A hollow robot joint has a fast motor shaft round a slow output. This part turns with the output, keeps the cables off the shaft, and carries the code disc that reads the output's angle. Heights run along the axis from the output hub's face, negative toward the motor.

- Hub: a 22 mm socket from −7 to a stop at 0.
- Motor shaft round it: bore 23.5 mm, ending at −109, up to about 320 rpm.
- In the shaft: a lip seal for 22 mm at −11.5 to −8.5, with grease on the hub's side, and a 22 mm plain bush at −109 to −101.
- Code disc: bore 22 mm, 3 g, seated at −111 and clear of the shaft.
- Plugs of 15.6 × 8.2 mm are threaded through.
- 10 a year.

Stop and disc set the length at 111 mm, which carries the disc 2 mm past the shaft's tail. The outside is turned to 21.94 mm. That leaves 0.06 mm in the 22 mm bores, enough for adhesive in the hub and for running in the bush.

The largest plug measures √(15.6² + 8.2²) = 17.6 mm across its corners. A bore of 20 mm passes it with 2.4 mm to spare and leaves a wall of 0.97 mm. The tube carries only friction and a 3 g disc, so that wall is ample.

Stainless steel 304 gives lip and bush a smooth, rustproof face that needs no plating, which would change the fit. The piece is a sleeve, turned and faced, with a 0.5 mm chamfer round the outside of its motor end. That end goes through the seal first, and a square edge there could cut the lip and let grease through to the code disc. The chamfer's corners are polished round, and it leaves 0.47 mm of end face for the disc.

The part in build123d (millimetres):

```python
"""Waist cable tube. Turns with the output, keeps the harness off the fast shaft, and carries the output encoder's disc."""

from dataclasses import dataclass
from build123d import *

BEARINGS = {"6804": (20, 32, 7, 23.8), "6806": (30, 42, 7, 33.8), "6005": (25, 47, 12, 32)}  # bore, outside, width, outside of the inner ring
SLIP = 0.04
GLUE = 0.06
LEAD_IN = 0.5


@dataclass(frozen=True)
class Plug:
    """A keyed two-pole power plug (Amass XT) with its right-angle sockets."""
    name: str
    pitch: float
    height: float
    hole: float
    inlet: float  # from a socket's pins to its mouth
    outlet: float
    length: float  # that a mated plug stands out of its socket
    core_d: float


XT30 = Plug("XT30", pitch=5, height=5.2, hole=1.9, inlet=13.1, outlet=14.1, length=7, core_d=2.1)  # 15 A on 1.5 mm2; its 10.2 x 5.2 pass a bore of 12
XT60 = Plug("XT60", pitch=7.2, height=8.2, hole=2.7, inlet=16.4, outlet=15.4, length=13, core_d=3.3)  # 30 A on 4 mm2; its 15.6 x 8.2 pass a bore of 18


@dataclass(frozen=True)
class Module:
    """A hollow joint module. Its axis is z; z = 0 is the output face, and the motor lies below it."""
    name: str
    size: int  # strain wave unit, SHG-2SO pattern
    ratio: int
    od: float
    out_d: float
    ring_pcd: float
    out_pcd: float
    flex_d: float
    gear_len: float
    stator_len: float
    ring_len: float = 15
    screw: int = 3
    lengths: tuple = (20, 30, 16)  # of the screws for ring, mounting and output
    hub_t: float = 3
    flange_t: float = 6
    pilot_d: float = 40
    body_d: float = 68
    slip: float = SLIP  # of the body in its seat
    stator_d: float = 56
    gap_d: float = 36
    bearing: str = "6804"
    tube_d: float = 14
    rear: str = "Arm"  # modules of one rear share shield, brake, encoders, board and cap
    shield_screw: int = 3
    brake_d: float = 41
    brake_len: float = 9
    post_r: float = 25
    board_d: float = 61
    board_hole: float = 14
    board_room: float = 8
    disc_d: float = 26  # of the output's encoder
    plug: Plug = XT30
    plug_y: float = -4.5
    signal_y: float = 8.2
    outlet_x: float = 27  # behind the mated plug its cores bend into the tube at three diameters
    tube_spots: tuple = ((-3.2, -0.5), (-0.5, -2), (0, 1.2))  # where the outlet's three cores turn into the cable tube
    notch: float = 26.4  # in the cap, for the inlet's plugs
    lead_pitch: float = 8.4  # of the motor's three wires
    lead_d: float = 2.3
    lead_hole: float = 1.45
    cable_d: float = 5  # of the whole harness

    journal = property(lambda m: BEARINGS[m.bearing][0])
    seat_d = property(lambda m: BEARINGS[m.bearing][1])
    bearing_w = property(lambda m: BEARINGS[m.bearing][2])
    shaft_bore = property(lambda m: m.tube_d + 1.5)
    flat_r = property(lambda m: m.journal / 2 - 1)  # on the shaft's tail
    lead_r = property(lambda m: m.post_r - 0.5)
    nose_d = property(lambda m: m.flex_d - 3)
    shield_r = property(lambda m: (m.body_d + m.stator_d) / 4)
    # Heights along the axis, from the output face down.
    wave_z = property(lambda m: -m.hub_t - 3.5)
    gear_z = property(lambda m: -m.hub_t - m.gear_len)
    ring_z = property(lambda m: m.gear_z + m.ring_len)
    seat_z = property(lambda m: m.gear_z - m.flange_t)
    bearing_z = property(lambda m: m.gear_z + 3)
    seal_z = property(lambda m: m.bearing_z + WASHER_FITTED + 2)
    stator_z = property(lambda m: m.gear_z - 6)
    end_z = property(lambda m: m.stator_z - m.stator_len - 3)
    brake_z = property(lambda m: m.end_z - SHIELD_T)
    step_z = property(lambda m: m.brake_z - 2)  # where the rear journal ends
    encoder_z = property(lambda m: m.brake_z - m.brake_len - 1)
    tail_z = property(lambda m: m.encoder_z - 1)
    board_z = property(lambda m: m.encoder_z - ENCODER_T - 3)
    post_len = property(lambda m: m.brake_z - BRAKE_EAR - m.board_z)
    top_z = property(lambda m: m.board_z - BOARD_T)
    cable_z = property(lambda m: m.top_z - m.plug.height / 2)


SHIELD_T = 7
BRAKE_EAR = 3
ENCODER_T = 3
BOARD_T = 1.6
TUBE_WALL = 1
WAIST = Module("Waist", 32, 160, od=142, out_d=110, ring_pcd=132, out_pcd=100, flex_d=81, gear_len=42, stator_len=30, ring_len=22, screw=5, lengths=(30, 45, 25),
               hub_t=5, flange_t=10, pilot_d=60, body_d=120, slip=0.1, stator_d=100, gap_d=62, bearing="6806", tube_d=22, rear="Waist", shield_screw=4,
               brake_d=70, brake_len=14, post_r=44, board_d=108, board_hole=22, board_room=13, disc_d=44, plug=XT60, plug_y=-3, signal_y=10.8, outlet_x=49,
               tube_spots=((3.5, -6.6), (6.5, 0.6), (3.5, 4)), notch=44, lead_pitch=13, lead_d=3, lead_hole=1.9, cable_d=10)
WASHER_FITTED = 1.3


def turned(profile, mode=Mode.ADD):
    """A profile of (radius, z) points, revolved about z."""
    revolve(Face(Wire.make_polygon([(r, 0, z) for r, z in profile])), Axis.Z, mode=mode)


def sleeve(bore, outside, z0, z1, mode=Mode.ADD):
    turned([(bore / 2, z0), (outside / 2, z0), (outside / 2, z1), (bore / 2, z1)], mode)


def cable_tube_length(m):
    return ENCODER_T - m.encoder_z


m = WAIST

with BuildPart() as cable_tube:
    sleeve(m.tube_d - 2 * TUBE_WALL, m.tube_d - GLUE, -cable_tube_length(m), 0)
    # The motor end goes through the lip seal first; the chamfer's corners are polished round.
    chamfer(cable_tube.edges().group_by(Axis.Z)[0].sort_by(SortBy.RADIUS)[-1:], LEAD_IN)

result = cable_tube.part
```
